This gear turns a child's prosthetic hand on its wrist, and it doubles as the middle disc of the slip clutch there. It must turn three times slower than its pinion.

Heights are from the fixed deck below.
- Pinion: 12 teeth, module 0.5, 20°, profile shift +0.3, axis 12 mm away, teeth from 0.3 to 3.4.
- Clutch: a shank of 9.16 mm on the wheel's axis. A screw head 13.5 mm across has its upper face at 1.52 and its underside at 0.52. A disc spring 18 mm across rests its inner edge at 3.52; its outer edge is 0.18 higher. Between head and spring go your wheel and two bronze rings, 13.5 × 9.4 × 0.5 mm, one on each face.
- The surrounding wall is 23.6 mm across.

The clutch slips at 0.8 N m at most. Greased; 300 a year.

Three to one on a 12-tooth pinion means 36 teeth. The pitch radii, 9 + 3 mm, already make the 12 mm centre distance, so the pinion's +0.3 shift is balanced by -0.3 here.

Head and spring leave 2.0 mm, of which the rings take 1.0, so the web is 1 mm thick. The teeth want more width. I let the rim reach past the web both ways: 3 mm in all, with recesses 14 mm across for rings and head. The rim ends 0.1 mm below the spring's inner edge and 0.4 mm above the deck. Between recess and tooth root 1.2 mm of steel remains.

At slip a tooth carries 0.8 / 0.009 = 89 N, about 180 MPa at its root. 42CrMo4 takes that as sold, without hardening that could warp the web. Bore, lower recess and rim are turned in one chucking, and the teeth are hobbed on that bore. The 9.2 mm bore runs on the shank.

The part in build123d (millimetres):

```python
"""Wrist wheel. z = 0 is the top of its web, which lies between the friction washers."""

import math
from build123d import *

def polar(radius, angle, about=(0, 0)):
    return (about[0] + radius * math.cos(math.radians(angle)), about[1] + radius * math.sin(math.radians(angle)))


WRIST_WHEEL = (0.5, 36, -0.3)
BACKLASH = 0.04  # taken off the teeth of each gear
PRESSURE_ANGLE = 20


def pitch_radius(gear):
    return gear[0] * gear[1] / 2


def tip_radius(gear):
    return pitch_radius(gear) + gear[0] * (1 + gear[2])


WRIST_SPRING = (18, 9.2, 0.7, 0.88)  # outside, bore, thickness, fitted height; DIN 2093 B 18, 1.2 high when free
WRIST_WHEEL_W, WEB_T, WRIST_RECESS_D, WRIST_RECESS_DEPTH = 3, 1, 14, 0.4  # the depth of the upper recess


def toothed(gear, backlash=BACKLASH):
    """The face of an involute gear, with a tooth on +x."""
    module, teeth, shift = gear
    pitch, tip = pitch_radius(gear), tip_radius(gear)
    root, pressure = tip - 2.25 * module, math.radians(PRESSURE_ANGLE)
    base = pitch * math.cos(pressure)
    involute = lambda r: math.tan(a := math.acos(min(base / r, 1))) - a
    thick = math.pi * pitch / teeth + 2 * shift * module * math.tan(pressure) - backlash
    half = lambda r: math.degrees(thick / 2 / pitch + involute(pitch) - involute(r))
    radii = [root + (tip - root) * k / 5 for k in range(6)]
    edges, step = [], 360 / teeth
    for k in range(teeth):
        rising = [polar(r, k * step - half(r)) for r in radii]
        falling = [polar(r, k * step + half(r)) for r in reversed(radii)]
        edges += [Edge.make_spline([Vector(p) for p in rising]), Edge.make_three_point_arc(rising[-1], polar(tip, k * step), falling[0]),
                  Edge.make_spline([Vector(p) for p in falling]),
                  Edge.make_three_point_arc(falling[-1], polar(root, (k + 0.5) * step), polar(root, (k + 1) * step - half(root)))]
    return Face(Wire(edges))


def level(z):
    return Plane.XY.offset(z)


LOWEST = (Align.CENTER, Align.CENTER, Align.MIN)
HIGHEST = (Align.CENTER, Align.CENTER, Align.MAX)

with BuildPart() as wheel:
    with BuildSketch(level(WRIST_RECESS_DEPTH)):
        add(toothed(WRIST_WHEEL))
    extrude(amount=-WRIST_WHEEL_W)
    Cylinder(WRIST_RECESS_D / 2, WRIST_RECESS_DEPTH, align=LOWEST, mode=Mode.SUBTRACT)
    with Locations((0, 0, -WEB_T)):
        Cylinder(WRIST_RECESS_D / 2, WRIST_WHEEL_W, align=HIGHEST, mode=Mode.SUBTRACT)
    Hole(WRIST_SPRING[1] / 2)

result = wheel.part
```
